The tail of our toy dinosaur is a chain of hollow links that swing sideways by their own inertia. This note is for the left half of one link; the right half is screwed to it by a 2.3 mm tapping screw at (11, -1). Datum: the link's front pivot, an upright axis on the split; x to the tail's tip, y up.

The part ahead is 35 mm high at its rear. It has upright bores of 3.2 mm on the pivot, from 14.3 to 16.5 mm above and below. It also has stop posts at x = -13, whose ends stand 4.06 mm to each side of the split.

The next link's pivot lies at (34, -4.5). Its pins are 3 mm across and lie 10.6 to 14 mm above and below that point. A finger 4 mm thick reaches 15.5 mm ahead of it.

Each joint must stop at 8 degrees either way. A spring at the tail's root limits the torque on a stop to about 0.15 N·m, but only until the root meets the trunk, some 20 degrees from straight. From there a hand on the tail can load the stops harder. Volume: 150,000 a year, without side cores.

Splitting the link on its pivot axes is what makes it mouldable: each half then carries half of every pin and half of every bore, and nothing is undercut. It is an ABS shell, 1.6 mm thick, but for a low solid dome on the flank, where it is about 2.8 mm.

At the front, half-pins of 3 mm stand 12.9 to 16.3 mm above and below the pivot, in the bores of the part ahead. A finger, 2 mm thick in this half, reaches 15.5 mm forward between the stop posts. It touches them at 8 degrees. It meets the post's front edge, 14.5 mm from the pivot, where a torque of 0.15 N·m puts 10 N on the finger. A gusset stiffens it, and a rib leads the load into the shell. Once the root lies against the trunk, the finger is too weak for a hand. Near the gusset's low end, 5.7 mm from that edge, each half has a section modulus of 4.1 mm³, so the ABS yields (40 N/mm²) at 2 x 4.1 x 40 / 5.7 = 58 N. That is 0.8 N·m, or only 4 N at the tail's tip, 190 mm behind the pivot. Finger, pins and screw must be sized for a hand's load before the mould is cut.

At the rear, the shell is 30.4 mm high. Pads above and below have the 3.2 mm bore for the next pins, and a 3 mm post, 13 mm ahead of that pivot, stops the next finger.

The screw's boss is 4.6 mm across, with a spigot that lines up the halves. Low scales cover part of the flank.

The model, in build123d:

```python
"""Second link left."""

import functools
import math
from itertools import accumulate
from build123d import *

THIN = 1.6
DRAFT = 1.5
BORE_DRAFT = 0.55
SCREW_HOLE = 2.5
PILOT_D = 1.8
PILOT_DEPTH = 7.5
BOSS_D, SPIGOT_D, WELL_D, WELL_BORE, WELL_FLOOR = 4.6, 4.0, 7.6, 5.0, 2.6
PLAY = 0.2
LEAD_IN = 0.3
LINK_LIMIT = 8
TAIL_HALVES = [19.5, 17.5, 15.2, 12.8, 10.4]  # half the height at the rear of the root and of each link
LINK_PITCH, LINK_DROP, LINK_LAP, LINK_SCREW, TAIL_PIN_D = 34, 4.5, 6, 11, 3


def arch(ax, ay, bx, by, depth, na, nb, crest, base, lean, tip):
    """A section that stands on the line a to b at height base and rises by depth, highest at the fraction crest.
    na, nb: 2 is an ellipse, 6 nearly square. lean is the draft of its flanks, tip that of its plane."""
    a, b = Vector(ax, ay), Vector(bx, by)
    top, up, quarters = a + (b - a) * crest, Vector(0, 0, 1) + (b - a).normalized().cross(Vector(0, 0, tip)), []
    for foot, power in ((a, na), (b, nb)):
        q = power / (power - 1)
        reach = (math.cos(math.pi / 6) ** q + 0.5 ** q) ** (1 / q)
        flank, corner, draft = 2 * reach - math.sqrt(3), reach / (math.cos(math.pi / 6) + 0.5), min(lean * depth / (foot - top).length, 0.4)
        quarters.append([top + (foot - top) * (run * (1 - draft * rise)) + up * (base + depth * rise) for run, rise in ((1, 0), (1, flank), (corner, corner), (flank, 1))])
    poles = quarters[0] + quarters[1][::-1]
    return Wire([Edge.make_bspline(poles, [0, 0, 0, 1, 2, 3, 4, 5, 6, 6, 6], 2), Edge.make_line(poles[-1], poles[0])])


def even(rows, count):
    """Rows at even steps, on curves that pass through the given ones without overshooting them."""
    steps = [math.hypot((math.dist(a[:2], b[:2]) + math.dist(a[2:4], b[2:4])) / 2, b[4] - a[4], b[8] - a[8]) for a, b in zip(rows, rows[1:])]
    rates = [[(v - u) / h for u, v in zip(a, b)] for a, b, h in zip(rows, rows[1:], steps)]
    slopes = [rates[0], *([2 * p * q / (p + q) if p * q > 0 else 0 for p, q in zip(a, b)] for a, b in zip(rates, rates[1:])), rates[-1]]
    out = []
    for i in range(count):
        s, k = i * sum(steps) / (count - 1), 0
        while k < len(steps) - 1 and s > steps[k]:
            s, k = s - steps[k], k + 1
        t, h = s / steps[k], steps[k]
        out.append([(1 + 2 * t) * (1 - t) ** 2 * a + t * (1 - t) ** 2 * h * p + t * t * (3 - 2 * t) * b + t * t * (t - 1) * h * q for a, b, p, q in zip(rows[k], rows[k + 1], slopes[k], slopes[k + 1])])
    return out


def filled(rows):
    """Rows (ax, ay, bx, by, depth, na, nb, crest, base) with what is left off: ellipses, highest in the middle, on z = 0."""
    return [[*r, *(2, 2, 0.5, 0)[len(r) - 5:]] for r in rows]


def slants(rows):
    """For each row: how much longer a way through the wall is at a, at b and at the crest than the wall is thick."""
    out = []
    for k, r in enumerate(rows):
        p, q = rows[max(k - 1, 0)], rows[min(k + 1, len(rows) - 1)]
        across = Vector(r[2] - r[0], r[3] - r[1]).normalized()
        rails = [Vector(q[i] - p[i], q[i + 1] - p[i + 1]) for i in (0, 2)]
        ahead = [max(abs(across.cross(v).Z), 1e-6) for v in rails]
        out.append([*(min(v.length / h, 4) for v, h in zip(rails, ahead)), min(math.hypot(1, (q[4] + q[8] - p[4] - p[8]) / (sum(ahead) / 2)), 4)])
    return out


def hull(rows, inset=0.0, start=None, end=None, count=14, ruled=False):
    """Half a smooth body, on z = 0, through rows. start, end: None leaves that end open, 0 closes it flat, a length closes it with a dome.
    With inset: the room inside, which runs past the parting face and, behind a full wall, past an open end."""
    rows, sink = filled(rows) if ruled else even(filled(rows), count), max(inset, 0) / 2
    moved = []
    for r, (sa, sb, sc) in zip(rows, slants(rows)):
        u, span = Vector(r[2] - r[0], r[3] - r[1]).normalized() * inset, math.dist(r[:2], r[2:4])
        moved.append([r[0] + u.X * sa, r[1] + u.Y * sa, r[2] - u.X * sb, r[3] - u.Y * sb, r[4] - inset * sc + sink, r[5], r[6], (r[7] * span - inset * sa) / (span - inset * (sa + sb)), r[8] - sink])
    rows = moved
    for way, dome in ((1, start), (-1, end)):
        rows = rows[::way]
        r, s = rows[:2]
        out = Vector(r[3] - r[1], r[0] - r[2]).normalized()
        ahead = out.dot(Vector(r[0] + r[2] - s[0] - s[2], r[1] + r[3] - s[1] - s[3])) / 2
        if dome:
            top = Vector(r[0], r[1]) + Vector(r[2] - r[0], r[3] - r[1]) * r[7]
            closing = min(max((math.dist(s[:2], s[2:4]) / math.dist(r[:2], r[2:4]) - 1) * (dome - inset) / abs(ahead), 0), 0.4)
            begun = closing / (1 - closing)  # the dome carries on the body's slope
            for f in (0.96, 0.87, 0.74, 0.56, 0.36, 0.14):
                rise = (dome - inset) * (math.sqrt(1 - f * f * (1 - begun ** 2)) - begun) / (1 - begun)
                a, b = (top + (Vector(*p) - top) * f + out * math.copysign(rise, ahead) for p in (r[:2], r[2:4]))
                rows.insert(0, [a.X, a.Y, b.X, b.Y, (r[4] - sink) * f + sink, *r[5:]])
        else:
            rows[0] = [u + (u - v) * (max(inset - 1, 0) if dome is None else -inset) / abs(ahead) for u, v in zip(r, s)]
        rows = rows[::way]
    if start or end:
        rows = even(rows, count + 6 * bool(start) + 6 * bool(end))
    slope = math.tan(math.radians(DRAFT))
    tips = [math.copysign(slope, ahead) * (1 - 2 * k / (len(rows) - 1)) for k in range(len(rows))]
    return Solid.make_loft([arch(*r, slope * max(s[:2]), tip) for r, s, tip in zip(rows, slants(rows), tips)], ruled)


def contour(points, z=0.0, grow=0.0):
    """A closed outline at height z, grown outward. points: a list of runs, each a spline from one corner to the next; or one smooth run all round."""
    runs = points if isinstance(points[0], list) else [points]
    ring = [Vector(*p) for run in runs for p in run]
    turn = math.copysign(1, sum(p.cross(q).Z for p, q in zip(ring, ring[1:] + ring[:1])))
    moved = []
    for p, q, r in zip(ring[-1:] + ring, ring, ring[1:] + ring[:1]):
        m, n = (v.normalized().cross(Vector(0, 0, turn)) for v in (q - p, r - q))
        moved.append(q + (m + n) * (grow / max(1 + m.dot(n), 0.25)) + Vector(0, 0, z))
    if runs is not points:
        return Wire([Edge.make_spline(moved, periodic=True, parameters=[0, *accumulate((q - p).length for p, q in zip(ring, ring[1:] + ring[:1]))])])
    firsts, moved = [0, *accumulate(map(len, runs))], moved + moved[:1]
    return Wire([Edge.make_line(moved[i], moved[j]) if j == i + 1 else Edge.make_spline(moved[i:j + 1]) for i, j in zip(firsts, firsts[1:])])


def corners(*points):
    return [[p] for p in points]


def prism(points, z0, z1, grow=0.0, draft=0.0):
    """The outline drawn from z0 to z1; it narrows by draft on the way."""
    if not draft:
        return Solid.extrude(Face(contour(points, z0, grow)), (0, 0, z1 - z0))
    return Solid.make_loft([contour(points, z0, grow), contour(points, z1, grow - abs(z1 - z0) * math.tan(math.radians(draft)))], True)


def post(x, y, d, z0, z1, draft=0.7):
    """A round post that is d across at z1, and widens by draft toward z0."""
    plane, high = Plane((x, y, z0), z_dir=(0, 0, z1 - z0)), abs(z1 - z0)
    return Solid.make_cone(d / 2 + high * math.tan(math.radians(draft)), d / 2, high, plane) if draft else Solid.make_cylinder(d / 2, high, plane)


def rib(x0, y0, x1, y1, z0, z1, draft=0.7):
    """A block that has these sizes at z1, and widens by draft toward z0."""
    return prism(corners((x0, y0), (x1, y0), (x1, y1), (x0, y1)), z1, z0, draft=-draft)


def upright_prism(points, half):
    """An outline of x, z corners, drawn half to each side of y = 0."""
    return Plane.XZ.location * prism(corners(*points), -half, half)


def turned(profile, axis=Axis.Z):
    """A body of revolution from corners (radius, height) about Z, or (length, radius) about X."""
    return Solid.revolve(Face(Wire.make_polygon([(a, 0, b) if axis == Axis.Z else (a, -b, 0) for a, b in profile])), 360, axis)


def peg(x, y, d, z0, z1, draft=BORE_DRAFT, lead=LEAD_IN):
    """A post with a lead-in at its end, z1."""
    high, r = abs(z1 - z0), d / 2
    return Plane((x, y, z0), z_dir=(0, 0, z1 - z0)).location * turned([(0, 0), (r + high * math.tan(math.radians(draft)), 0), (r, high - lead), (r - lead, high), (0, high)])


def polar(radius, angle, about=(0, 0)):
    return (about[0] + radius * math.cos(math.radians(angle)), about[1] + radius * math.sin(math.radians(angle)))


def within(point, outline):
    ring = [p for run in outline for p in run] if isinstance(outline[0], list) else outline
    return sum((p[1] > point.Y) != (q[1] > point.Y) and point.X < p[0] + (point.Y - p[1]) * (q[0] - p[0]) / (q[1] - p[1]) for p, q in zip(ring, ring[1:] + ring[:1])) % 2


def scale_plate(point, normal, along, pitch, pull, number):
    """A low six-sided plate. Where the skin is steep, its top lies uphill, so that its lower flank leaves the mould."""
    facing, sunk = normal.dot(pull), 0.35
    high = min(0.45, 0.55 * pitch * math.tan(math.asin(min(facing, 0.9)) - 0.03) - sunk)
    if high < 0.15:
        return []
    seat, run = Plane(point, x_dir=along - normal * along.dot(normal), z_dir=normal), (high + sunk) / math.tan(min(math.asin(min(facing, 1)) - 0.03, 1.1))
    foot = [seat.from_local_coords((*polar(pitch * (0.52 + 0.03 * math.sin(7 * number + 2.4 * k)), 60 * k), -sunk)) for k in range(6)]
    shrink = (run + 0.4) / (0.87 * pitch)
    apex = point - normal * sunk + (pull - normal * facing + along * 1e-3).normalized() * ((run - 0.4) / 2 / shrink)
    apex -= normal * (normal.dot(apex - point) + sunk)
    return [Solid.make_loft([Wire.make_polygon(foot), Wire.make_polygon([p + (apex - p) * shrink + normal * (high + sunk) for p in foot])], True)]


def scales(form, a, b, outline, pitch, pull=(0, 0, 1)):
    """Reptile scales on form, inside outline, in rows round the line a to b."""
    skin, a, b, out = max(form.faces(), key=lambda f: f.area * (f.geom_type != GeomType.PLANE)), Vector(*a), Vector(*b), []
    along = (b - a).normalized()
    side, ring = Vector(0, 0, 1).cross(along), [p for run in outline for p in run] if isinstance(outline[0], list) else outline
    for row in range(int((b - a).length / (0.87 * pitch)) + 1):
        centre = a + along * (row * 0.87 * pitch)
        for way in (1, -1):
            angle, step, edge = 0, 0.5 if row % 2 else (1 - way) / 2, max(way * side.dot(Vector(*p)) for p in ring)
            while abs(angle) < 1.5:
                hits = [h for h in skin.find_intersection_points(Axis(centre, Vector(0, 0, math.cos(angle)) + side * math.sin(angle))) if h[0].Z > 0]
                if not hits or way * side.dot(hits[0][0]) > edge:
                    break
                point, normal = hits[0]
                if not step and point.Z > 0.55 * pitch and within(point, outline):
                    out += scale_plate(point, normal, along, pitch, Vector(pull), len(out))
                angle, step = angle + way * (step or 1) * pitch * abs(normal.dot((point - centre).normalized())) / (point - centre).length, 0
    return out


def bosses(points, d=BOSS_D):
    return [post(x, y, d, 70, -2) for x, y in points]


def hollow(room, *kept):
    """Takes the room out of the part that is being built, and leaves the bosses and ribs standing in it."""
    add(room.cut(*kept) if kept else room, mode=Mode.SUBTRACT)


def screw_wells(points):
    """Counterbores from outside, each with its screw hole and a recess for the other half's spigot."""
    add([hole for x, y in points for hole in (post(x, y, WELL_BORE, 70, WELL_FLOOR), post(x, y, SCREW_HOLE, -1, 4, 0), post(x, y, SPIGOT_D + 0.2, -1, 1, 0))], mode=Mode.SUBTRACT)


def pilot(x, y, mouth, way=1, depth=PILOT_DEPTH):
    """The cored hole that a tapping screw cuts its thread in."""
    return post(x, y, PILOT_D - 0.02 * depth, mouth - 0.1 * way, mouth + way * depth, BORE_DRAFT)


def screw_pilots(points):
    add([peg(x, y, SPIGOT_D, 0, -0.9, 0) for x, y in points])
    add([pilot(x, y, -0.9) for x, y in points], mode=Mode.SUBTRACT)


def screw_seats(points, wells):
    (screw_wells if wells else screw_pilots)(points)


def screwed_half(shell, mid_wall, points, wells):
    """Both halves of a body are one shell but for their screw seats; the one with the wells has wider bosses, which reach to the middle of its wall."""
    with BuildPart() as part:
        add(shell)
        if wells:
            add(mid_wall & Compound([boss.split(Plane.XY) for boss in bosses(points, WELL_D)]))
        screw_seats(points, wells)
    return part.part


def rod(a, b, d0, d1=None):
    """A cylinder or cone from the point a to the point b."""
    a, b = Vector(a), Vector(b)
    return Solid.make_cone(d0 / 2, d1 / 2, (b - a).length, Plane(a, z_dir=b - a)) if d1 else Solid.make_cylinder(d0 / 2, (b - a).length, Plane(a, z_dir=b - a))


def block(x0, x1, y0, y1, z0, z1):
    return Solid.make_box(x1 - x0, y1 - y0, z1 - z0, Plane((x0, y0, z0)))


FINGER_HALF, FINGER_REACH, STOP_AHEAD = 2, 15.5, 13
STOP_HEIGHT = FINGER_HALF / math.cos(math.radians(LINK_LIMIT)) + (STOP_AHEAD + 1.5) * math.tan(math.radians(LINK_LIMIT))
LINK_END = (LINK_PITCH, -LINK_DROP)


def tail_socket(centre, half):
    """At the rear of a tail half: pads above and below, the post that stops the next link's finger, and the bore for its pins."""
    x, y = centre
    pads = [rib(x - 4, y + side * (half - 3.2), x + LINK_LAP + 2, y + side * (half + 3), 30, -2) for side in (1, -1)]
    return [*pads, post(x - STOP_AHEAD, y, 3, 40, STOP_HEIGHT)], rod((x, y - half + 1, 0), (x, y + half - 1, 0), TAIL_PIN_D + PLAY)


def tail_nose(half):
    """The pins and the finger that reach into the part ahead, which is half high at its rear."""
    pins = [rod((0, side * (half - 4.6), 0), (0, side * (half - 1.2), 0), TAIL_PIN_D) & block(-5, 5, -30, 30, 0, 5) for side in (1, -1)]
    gusset = upright_prism([(3 - STOP_AHEAD, 1), (-3, 1), (-3, min(half - 5.5, 8)), (3 - STOP_AHEAD, FINGER_HALF)], 2) & rib(-STOP_AHEAD, -0.7, 0, 0.7, 0, 9)
    return [*pins, block(-FINGER_REACH, -3, -3.5, 3.5, 0, FINGER_HALF), gusset]


def nose_rib():
    """Leads the finger's load from the nose into the shell."""
    return rib(-5, -0.55, LINK_SCREW - 1, 0.55, 20, -2, BORE_DRAFT)


@functools.cache
def link_form(number, inset):
    nose, half = TAIL_HALVES[number - 1] - 3.5, TAIL_HALVES[number]
    stations = [(-4, 0, nose - 0.2), (LINK_LAP, 0, nose), (15, -1.4, half + 0.2), (LINK_PITCH - 5, -LINK_DROP + 0.3, half + 0.3), (LINK_PITCH + LINK_LAP, -LINK_DROP, half)]
    return hull([(x, y - r, x, y + r, r, 2.2, 2.2) for x, y, r in stations], inset, start=0, count=10)


@functools.cache
def link_shell(number):
    """Its nose turns in the part ahead, and its rear takes the next one."""
    half = TAIL_HALVES[number]
    kept, bore = tail_socket(LINK_END, half)
    patch = [(10, 30), (15, half * 0.25), (LINK_PITCH + 1, half * 0.5 - LINK_DROP), (LINK_PITCH - 2, 30)]
    with BuildPart() as part:
        add(link_form(number, 0))
        if number < 3:
            add(Pos(26, -6, half - 8.6) * Solid.make_sphere(10, angle1=30))
        hollow(link_form(number, THIN), *kept, nose_rib(), *bosses([(LINK_SCREW, -1)]))
        add(tail_nose(TAIL_HALVES[number - 1]))
        add(bore, mode=Mode.SUBTRACT)
        add(scales(link_form(number, 0), (13, -2), (LINK_PITCH, -4), patch, 4.5))
    return part.part


number = 2
left = True

result = screwed_half(link_shell(number), link_form(number, THIN / 2), [(LINK_SCREW, -1)], not left)
```
